Hot blast air from a vane pump has to be shared between two cooling coils, collected again and led back into the pump housing, at 0.6 bar and about 100 °C. The housing's flat face has two 14 mm ports 168 mm beside the shaft axis, 28.8 mm above it (hot) and 48.9 mm below (cooled), each sealed by a 15 x 2 mm O-ring, and two M8 threads 165 mm beside the axis, level with it and 20 mm below. The coils, of 12 x 1 mm 6061 tube, arrive square to the shaft and end 160 mm beside the axis, the hot ends 11 and 65.5 mm from the housing's face at the upper port's height, the cooled ends 49.1 and 103.6 mm from it at the lower port's; 400 sets are built a year.

Four tube ends and two ports call for two straight galleries, one hot and one cooled. I mill them in a single block of flat aluminium bar, in the same alloy as the tubes, so that the coils can be brazed in.

Each gallery is 14 mm across, or 154 mm². The two 10 mm tube bores it feeds add up to 157 mm², so the air hardly changes speed. The galleries are 73 and 111 mm deep and end just past their last tube.

The tube sockets are 12.1 mm wide and 10 mm deep. A 10 mm hole goes on from there, and its step stops the tube before it can block the gallery.

A slot 48 mm wide, open at the back, leaves two arms joined by a 14 mm yoke. It gives a straight way to the two screws, which can then be short. Its inner corners are rounded to 6.5 mm for the cutter. O-ring recesses 1.5 mm deep squeeze the 2 mm rings by a quarter.

The model, in FreeCAD:

```python
"""Manifold. The origin lies on the shaft's axis, 129 mm in front of the housing's face.

X runs along the shaft, with that face at X = -129 and the block behind it; Y points to the ports' side, Z up.
"""

from math import cos, radians, sin

import FreeCAD as App
import Part
from FreeCAD import Vector

CLEAR = {6: 6.6, 8: 9, 10: 12}
SEAM_X = -129
TUBE_D, TUBE_WALL, COIL_R, COIL_PITCH, COIL_TURNS, COIL_X = 12, 1, 129, 13.5, 3, (-140, -194.5)
COIL_ANGLES, TAIL_L, TAIL_R, TAIL_Y = (62, 126), 18, 30, 160  # where the tube leaves the coil for the manifold
COIL_SWEEP = 360 * COIL_TURNS - COIL_ANGLES[1] + COIL_ANGLES[0]
COIL_SPAN = COIL_PITCH * COIL_SWEEP / 360
HOT_Z, COOL_Z = ((COIL_R + TAIL_R) * cos(radians(a)) - s * (TAIL_R + TAIL_L * sin(radians(a))) for a, s in zip(COIL_ANGLES, (1, -1)))
MANIFOLD_X, MANIFOLD_Y, MANIFOLD_Z, MANIFOLD_H = (-248, SEAM_X), (150, 180), -10, 105
FORK, YOKE = 48, 14  # the cut-out for its screws
GALLERY_D, GALLERY_Y, GALLERY_L, SOCKET_D = 14, 168, (73, 111), 12.1
SEAL_RECESS = (19, 1.5)
GALLERIES = [(GALLERY_Y, HOT_Z), (GALLERY_Y, COOL_Z)]
SOCKETS = [p for x in COIL_X for p in ((x, HOT_Z), (x - COIL_SPAN, COOL_Z))]
MANIFOLD_SCREWS = [(sum(MANIFOLD_Y) / 2, z) for z in (0, -20)]
X = Vector(1, 0, 0)
Y = Vector(0, 1, 0)


def at_x(x, places):
    return [Vector(x, y, z) for y, z in places]


def at_y(y, places):
    return [Vector(x, y, z) for x, z in places]


def holes(shape, places, way, d, depth):
    return shape.cut([Part.makeCylinder(d / 2, depth, p, way) for p in places])


def manifold_fork():
    length, width = MANIFOLD_X[1] - MANIFOLD_X[0], MANIFOLD_Y[1] - MANIFOLD_Y[0]
    corner = Vector(MANIFOLD_X[1] - YOKE - length, MANIFOLD_Y[0], MANIFOLD_Z - FORK / 2)
    fork = Part.makeBox(length, width, FORK, corner)
    return fork.makeFillet(6.5, [e for e in fork.Edges if e.BoundBox.YLength > width / 2])


(back, face), (near, far) = MANIFOLD_X, MANIFOLD_Y
manifold = Part.makeBox(face - back, far - near, MANIFOLD_H, Vector(back, near, MANIFOLD_Z - MANIFOLD_H / 2))
manifold = manifold.cut(manifold_fork())
for place, length in zip(at_x(face, GALLERIES), GALLERY_L):
    manifold = holes(manifold, [place], -X, GALLERY_D, length)
manifold = holes(manifold, at_x(face, GALLERIES), -X, *SEAL_RECESS)
manifold = holes(manifold, at_y(near, SOCKETS), Y, SOCKET_D, TAIL_Y - near)
manifold = holes(manifold, at_y(near, SOCKETS), Y, TUBE_D - 2 * TUBE_WALL, GALLERY_Y - near)
manifold = holes(manifold, at_x(face, MANIFOLD_SCREWS), -X, CLEAR[8], YOKE)

result = manifold.removeSplitter()
Part.show(result)
```
